A C-shaped lifting fixture has three upright members side by side. Please design the outer one on the side without switches.

Datum: the upper cross tube's centre, x toward the operator, z up.
- Two cross tubes, 28.6 mm across, are welded square to its inner face at (0, 0) and (176, −184).
- The fixture hangs from a point at x = −38, and the load's centre comes under it.
- Loads are rolls up to 350 mm across. They rest on a level support at z = −462 and lean against an upright one at x = 164. The support enters a 30 mm gap under the load.
- The operator steers with one hand at about z = −418, outside the upright, within x = 340.

Normally it bears a third of 1.85 kN. A badly placed load puts all of it on this member, and it must take twice that without bending. It scrapes on cradles and floors. 200 a year.

The worst case sets the steel. Twice 1.85 kN acts 214 mm from the leg's middle, which is 790 N m. On a leg 24 mm wide and 12.7 mm thick that makes about 660 MPa with the direct pull. S355 would bend, so the rib is 450 HB wear plate, which also stands the scraping.

It is one flat laser-cut piece, with prong, leg, upper bar and handle together. The prong is 419 mm long, so a 350 mm roll lies wholly over it. It is 23 mm deep at the root, for the 30 mm gap, and tapers to 9 mm at the tip. A 45 mm radius joins it to the leg, where a sharp corner would crack.

Round bosses of 38 mm leave 4.7 mm round each tube for the weld, which needs preheat in this steel. The handle is 20 mm wide and ends at x = 328. All edges are broken 0.5 mm for hands and load.

The part in build123d (millimetres):

```python
"""Plain rib, drawn flat: y here is the brief's z, and z runs through the thickness, outward from the inner face."""

from build123d import *

T13 = 12.7
EDGE_BREAK = 0.5
RIB_W = 24
RIB_T = T13
RIB_BOSS = 38
KNEE, HEEL_Z, PRONG_TIP, PRONG_TOP, PRONG_T, CROOK_R = (176, -184), -485, -255, -462, 9, 45
LEG_FRONT, LEG_BACK = KNEE[0] - RIB_W / 2, KNEE[0] + RIB_W / 2
GRIP_Z, GRIP_END, GRIP_W = -418, 328, 20
LOOP_TOP, LOOP_SLOT, LOOP_SLOT_AT = (246, -317), (34, 134, 8), (214, -403)
EYE_AT, EYE_HOLE, EYE_D = (-38, 34), 26, 44


def half_section(*points):
    """Corners (diameter, z) of a turned piece as (radius, z); a third number is that corner's chamfer."""
    spots, out = [Vector(p[0] / 2, p[1]) for p in points], []
    for k, p in enumerate(points):
        near = [spots[k - 1], spots[(k + 1) % len(spots)]] if len(p) > 2 else []
        out += [spots[k] + (n - spots[k]).normalized() * p[2] for n in near] or [spots[k]]
    return [(p.X, p.Y) for p in out]


def profile(points, plane=Plane.XZ):
    with BuildSketch(plane) as sketch:
        Polygon(*points, align=None)
    return sketch.sketch


def drillings(holes):
    """What drill, reamer and tap take out."""
    out = []
    for h in holes:
        d, cone = h.get("ream", h["d"]), h["depth"] - 0.3 * h["d"]
        mouth = [(h["tap"], -2), (h["tap"], h["tap_depth"]), (d, h["tap_depth"])] if "tap" in h else [(d, -2)]
        with BuildPart() as cutter:
            revolve(profile(half_section((0, -2), *mouth, (d, cone), (0, h["depth"]))), Axis.Z)
        out.append(Plane(h["at"], z_dir=h["along"]) * cutter.part)
    return out


def bar(a, b, width):
    """The corners of a strip from a to b."""
    a, b = Vector(a), Vector(b)
    side = (b - a).normalized().rotate(Axis.Z, 90) * width / 2
    return [(p.X, p.Y) for p in (a - side, b - side, b + side, a + side)]


middle = False
holes = []

grip_top, grip_under = GRIP_Z + GRIP_W / 2, GRIP_Z - GRIP_W / 2
if middle:
    back = [(LOOP_TOP[0], HEEL_Z), LOOP_TOP, (LEG_BACK, LOOP_TOP[1])]
    blends = [(back[0], 5), (back[1], 5), (back[2], 30)]
else:
    back = [(LEG_BACK, HEEL_Z), (LEG_BACK, grip_under), (GRIP_END, grip_under), (GRIP_END, grip_top), (LEG_BACK, grip_top)]
    blends = [(back[0], 3), (back[1], 12), (back[2], 5), (back[3], 5), (back[4], 25)]
front = [(LEG_FRONT, PRONG_TOP), (PRONG_TIP, PRONG_TOP), (PRONG_TIP, PRONG_TOP - PRONG_T), (LEG_FRONT - CROOK_R, HEEL_Z)]
with BuildPart() as plate:
    with BuildSketch() as flat:
        Polygon(*front, *back, (LEG_BACK, KNEE[1]), (LEG_FRONT, KNEE[1]), align=None)
        for corner, r in blends + [(front[0], CROOK_R), (front[1], 4), (front[2], 4)]:
            fillet(flat.vertices().sort_by_distance(corner)[0], r)
        Polygon(*bar((0, 0), KNEE, RIB_W), align=None)
        with Locations((0, 0), KNEE):
            Circle(RIB_BOSS / 2)
        if middle:
            Polygon(*bar((0, 0), EYE_AT, RIB_W + 8), align=None)
            with Locations(EYE_AT):
                Circle(EYE_D / 2)
                Circle(EYE_HOLE / 2, mode=Mode.SUBTRACT)
            with Locations(LOOP_SLOT_AT):
                RectangleRounded(*LOOP_SLOT, mode=Mode.SUBTRACT)
    extrude(amount=RIB_T)
    chamfer(plate.faces().filter_by(Axis.Z).edges(), EDGE_BREAK)
    if holes:
        add(drillings(holes), mode=Mode.SUBTRACT)

result = plate.part
```
